Datum for all distances: the middle plane of a surgical arm's wrist hinge.

- The part closes one end of the hinge, keeps wiping fluid out, and comes off for service.
- It sits on a Ø58 side ring whose face is at 29.5 mm. A Ø49.15 spigot rises from that face to 35 mm.
- Seal supplied: O-ring 49 × 1 mm round the spigot's foot.
- Inside, a flat cable spiral winds and unwinds as the hinge moves. It reaches 23.5 mm from the axis and lies on a floor at 36.3 mm. The cap is its ceiling and must leave 3.1 mm, smooth, so the turns can't climb over each other.
- Nothing may stand beyond 45 mm; the arm is draped and moved by hand.
- Load: knocks only.
- Two per arm, 300 a year.

The spiral fixes the inside: the ceiling lies at 39.4 mm, flat and turned smooth. With 1.6 mm of metal above it, or 1.3 mm outside Ø45, the cap ends at 41 mm.

The mouth fits over the spigot. At its edge a seat leaves 0.82 mm for the 1 mm O-ring, a squeeze of 18 %, and a 20° lead-in lets the ring slip in without being cut. Outside, the cap tapers from Ø57.4 to Ø51 and ends in a 1.2 mm radius, so the drape has no corner to catch on there. The middle of the end, Ø45, stands 0.3 mm proud, and the drape could catch on its edge if that were sharp, so the edge has a 0.2 mm radius.

Screws through the end would need bosses where the cables move. Four M3 set screws go in radially instead, at 33 mm, between the O-ring's seat and the spigot's end. The wall there is 3.1 mm on the hole's axis, but the taper leaves only 2.7 mm at the hole's edge toward the cap's end, where a 3 mm screw would stand 0.3 mm proud. So the screws must be 2.5 mm long, which hides them. They lie inside the seal, so threadlocker must close their threads.

It is all round, so it is turned from 6061, drilled, and painted white.

The part in build123d (millimetres):

```python
"""Small hinge cap. z is the hinge's axis and runs outward; z = 0 is the hinge's middle plane."""

import math
from dataclasses import dataclass
from functools import cache
from build123d import *

LIGHT_WIDTH = 1.2
SEAM_GAP = 0.4


@dataclass(frozen=True)
class Size:
    """One frame size of joint. Its heights run from a swivel's seam toward the bearings, not from the cap's datum."""
    name: str
    shaft: float
    bore: float
    bearing: float  # outside diameter
    series: str
    brake: float  # outside diameter
    brake_length: float
    armature: float
    cone: float  # length of the brake's cone
    torque: float
    watts: float
    magnet_r: float  # circle of the magnet's screws
    magnet_screw: float
    magnet_screw_length: float
    magnet_grip: float  # under their heads
    dowel: float
    dowel_r: float
    flange_r: float
    pilot_r: float  # of a swivel shaft's flange, in its seat
    flange_top: float
    flange_screw: float
    flange_screw_r: float
    encoder: float  # outside diameter
    encoder_width: float
    span: float  # between a swivel's bearings; 0.2 stays free on the shaft, so that the locknut sets their preload
    stop_r: float
    stop_pin: float
    stop_pin_length: float
    washer: float
    tab: float  # of the stop washer
    nut: float
    nut_height: float
    led_r: float  # outside radius of the LED board
    hub_r: float
    hub_flange_r: float
    hub_flange: float
    hub_screw_r: float
    loop_r: float = 0  # where a service loop starts on the shaft's end
    loop_bend: float = 0  # of its way there
    core_hole: float = 0  # in the cable bush; the cores are bedded in it
    variant: str = ""  # name of a joint's own brake and hub
    magnet_angles: tuple = (30, 150, 210, 330)
    relief: tuple = (2, 1)  # width and depth, round the armature's back
    ring_nut: float = 0  # its thread, where the brake leaves no room for the hub's screws; a dowel then stands on their circle

    brake_name = property(lambda s: s.variant or s.name)
    hub_face = property(lambda s: s.flange_top + s.brake_length)
    hub_length = property(lambda s: 2 * BEARING_WIDTH + s.span)
    hub_end = property(lambda s: s.hub_face + s.hub_length)
    shaft_end = property(lambda s: s.hub_end + SHIM + s.washer + s.nut_height)
    flange_bottom = property(lambda s: -LIGHT_WIDTH / 2 - FLANGE_SUNK)
    sleeve = property(lambda s: s.shaft + 4)
    recess_r = property(lambda s: s.led_r + 0.2)
    led_inner_r = property(lambda s: s.flange_r + 0.4)
    led_circle = property(lambda s: s.recess_r - 2.9)
    encoder_z = property(lambda s: s.hub_end - BEARING_WIDTH - 0.2 - s.encoder_width / 2)
    guard_r = property(lambda s: s.stop_r + 0.7)  # inner side of the leads' guard, outside the dog's circle
    guard_top = property(lambda s: s.hub_end + SHIM + s.washer + 0.5)
    tube_r = property(lambda s: max(s.hub_r + 0.4, s.guard_r + GUARD + 0.2))  # of the bore round the hub


BEARING_WIDTH = 7
SHIM = 0.5
FLANGE_SUNK = 5.5
BUSH_FLANGE = 0.5
GUARD = 3
SMALL = Size("Small", shaft=20, bore=13, bearing=32, series="804", brake=45, brake_length=14.5, armature=4.5, cone=3, torque=8, watts=11,
             magnet_r=19.5, magnet_screw=2.5, magnet_screw_length=12, magnet_grip=7.5, dowel=3, dowel_r=16,
             flange_r=21.8, pilot_r=20, flange_top=1.5, flange_screw=3, flange_screw_r=14.5, encoder=29.5, encoder_width=4, span=4.2,
             stop_r=19, stop_pin=3, stop_pin_length=12, washer=2, tab=6, nut=27, nut_height=3.5, led_r=27.6, hub_r=21.5, hub_flange_r=27.7, hub_flange=3.5, hub_screw_r=25.2,
             loop_r=8, loop_bend=3.9, core_hole=4.2)


@dataclass(frozen=True)
class Spiral:
    """A service loop: flat bands of cores, wound like a clock spring on the end of a shaft, so that the joint bends them and doesn't twist them."""
    turns: float  # at mid travel
    length: float  # along its inner side
    floor_r: float  # it ends just outside
    exit: float  # the angle in the housing at which it ends
    room: float  # its height, from the floor to the cap, the port plate or the reel's cover
    window: float = 0  # in the core of a reel; none where a cap or plate covers the loop

    floor = property(lambda p: REEL_WALL if p.window else NUT_GAP + BUSH_FLANGE)
    holder = property(lambda p: "cable reel" if p.window else "cable bush")


REEL_WALL = 1.5
NUT_GAP = 0.3
SMALL_HINGE_LOOP = Spiral(turns=2.25, length=196, floor_r=19.3, exit=-30, room=3.1)


@dataclass(frozen=True)
class Drum:
    """The body of a hinge and its caps."""
    name: str
    size: Size
    r: float
    ring_face: float  # inner face of the side rings, from the middle
    cap_seam: float
    cap_end: float
    cap_end_r: float
    cap_spigot_r: float
    cap_spigot: float
    web: float  # half its thickness
    room: float  # radius round the brakes
    neck_r: float
    neck: float  # from the axis to the tube's end
    spigot: float  # diameter
    spigot_length: float
    waist_back: float
    waist_inner: float
    cable_sleeve: float  # bore
    key: float  # width and height of the axle's parallel key, DIN 6885 A
    key_length: float
    keyseat: float  # its depth in the axle
    keyway: float  # its depth in the web
    loop: Spiral  # under each cap

    half = property(lambda d: d.ring_face - LIGHT_WIDTH - SEAM_GAP)
    boss_face = property(lambda d: d.web + d.size.brake_length)
    washer_seat = property(lambda d: d.boss_face + BEARING_WIDTH + d.size.encoder_width)
    ring_floor = property(lambda d: d.washer_seat - 0.5)
    axle_end = property(lambda d: d.washer_seat + d.size.washer + d.size.nut_height)
    neck_end = property(lambda d: d.neck + d.spigot_length)
    key_floor = property(lambda d: d.size.shaft / 2 - d.keyseat)
    key_roof = property(lambda d: d.size.shaft / 2 + d.keyway)


SMALL_DRUM = Drum("Small", SMALL, r=29, ring_face=21, cap_seam=29.5, cap_end=41, cap_end_r=25.5, cap_spigot_r=24.6, cap_spigot=5.5, web=4.5, room=25.2,
                  neck_r=25, neck=44, spigot=43, spigot_length=14, waist_back=17, waist_inner=14, cable_sleeve=7, key=3, key_length=8, keyseat=1.8, keyway=1.4, loop=SMALL_HINGE_LOOP)
CAP_SCREW_ANGLES = (55, 125, 235, 305)
CAP_SCREW_RISE = 3.5
CAP_WALL = 1.6
SEAL_ROOM, SEAL_SEAT, SEAL_LEAD, SEAL_LEAD_ANGLE = 0.8, 1.4, 0.6, 20  # the O-ring's seat in a cap, and its lead-in
DOWN = (Align.CENTER, Align.CENTER, Align.MAX)


def outline(points, plane=Plane.XY):
    """A closed outline. A third number breaks that corner: positive a chamfer, negative a radius."""
    corners = [p[:2] for p in points]
    if sum(a[0] * b[1] - b[0] * a[1] for a, b in zip(corners, corners[1:] + corners[:1])) < 0:
        corners.reverse()
    with BuildSketch(plane) as sketch:
        Polygon(*corners, align=None)
        for u, v, size in (p for p in points if len(p) == 3):
            corner = sketch.vertices().sort_by_distance((u, v, 0))[0]
            chamfer(corner, size) if size > 0 else fillet(corner, -size)
    return sketch.sketch


def turn(points, mode=Mode.ADD):
    """Revolves a profile of (radius, z) about z."""
    revolve(outline(points, Plane.XZ), Axis.Z, mode=mode)


def radial(r, angles, z):
    """Places on a round skin, looking outward."""
    return [Rot(0, 0, a) * Pos(r, 0, z) * Rot(0, 90, 0) for a in angles]


def drill(places, d, depth, point=False):
    with Locations(*places):
        Cylinder(d / 2, depth, align=DOWN, mode=Mode.SUBTRACT)
    if point:
        with Locations(*(p * Pos(0, 0, -depth) for p in places)):
            Cone(0, d / 2, 0.3 * d, align=DOWN, mode=Mode.SUBTRACT)


def rise(length, angle):
    return length * math.tan(math.radians(angle))


def cap_screws(d, r):
    return radial(r, CAP_SCREW_ANGLES, d.cap_seam + CAP_SCREW_RISE)


@cache
def hinge_cap(d):
    r, top, floor = d.cap_spigot_r, d.cap_seam + d.cap_spigot + 0.3, d.cap_end - CAP_WALL
    line, seat = d.cap_end_r - 3, r + SEAL_ROOM
    with BuildPart() as part:
        turn([(seat + rise(SEAL_LEAD, SEAL_LEAD_ANGLE), d.cap_seam), (d.r - 0.3, d.cap_seam), (d.cap_end_r, d.cap_end - 0.3, -1.2), (line, d.cap_end - 0.3), (line, d.cap_end, -0.2), (0, d.cap_end),
              (0, floor), (d.cap_end_r - 1.6, floor), (r, top), (r, d.cap_seam + SEAL_SEAT), (seat, d.cap_seam + SEAL_SEAT), (seat, d.cap_seam + SEAL_LEAD)])
        drill(cap_screws(d, d.r), 3, d.r - r + 0.5)
    return part.part


@cache
def make_small_hinge_cap():
    return hinge_cap(SMALL_DRUM)


result = make_small_hinge_cap()
```
